A robot's deck ring is held down by six studs, 1,800 a year in all. Zero is the ring's upper face.

Each stud clamps 3 mm of ring and 3 mm of deck to a 6 mm aluminium plate below, which has an M5 thread. The hole in ring and deck is 5.5 mm. Above the studs hangs a lifting carriage with a soft switch mat under it. The mat comes down to 20.5 mm in normal use and to 18.5 mm at the lift's hard stop, and nothing may touch it. The studs are in plain view, get wiped by hands and must come out from above with a hex key. They carry no more than the covers' weight and the screw's own clamping.

The mat is the limit. At 16 mm high the stud stays 2.5 mm below it even at the hard stop.

The M5 cap screw must not add to that height, so its head sinks into a counterbore 9.5 mm wide and 8 mm deep. Below the head 8 mm of steel remain. With the ring and deck the screw clamps 14 mm, nearly three diameters, which helps it to stay tight. A 20 mm screw then fills the plate's 6 mm of thread.

The foot is 14 mm in diameter and spreads the clamping round the 5.5 mm hole. All of it is round, so a bar lathe turns and counterbores it from free-cutting steel. Both rims are chamfered, 0.5 mm at the top where hands pass, and the studs are blackened.

The part in OpenSCAD (millimetres):

```openscad
// Ring stud.

$fn = 96;

STUD_D = 14;
STUD_H = 16;  // the studs hold the deck ring, and end under the carriage's switch mat
STUD_SINK = 8;
CLEAR = 5.5;  // M5
HEAD = 8.5;
FOOT_CHAMFER = 0.3;
TOP_CHAMFER = 0.5;
eps = 0.01;


// A hole down from z = 0, open at the top.
module drilled(diameter, depth) {
    translate([0, 0, -depth])
        cylinder(d = diameter, h = depth + eps);
}


module counterbored(sunk, depth) {
    drilled(CLEAR, depth + eps);
    drilled(HEAD + 1, sunk);
}


module stud() {
    difference() {
        rotate_extrude()
            polygon([
                [0, 0],
                [STUD_D / 2 - FOOT_CHAMFER, 0],
                [STUD_D / 2, FOOT_CHAMFER],
                [STUD_D / 2, STUD_H - TOP_CHAMFER],
                [STUD_D / 2 - TOP_CHAMFER, STUD_H],
                [0, STUD_H]
            ]);
        translate([0, 0, STUD_H])
            counterbored(STUD_SINK, STUD_H);
    }
}


stud();
```
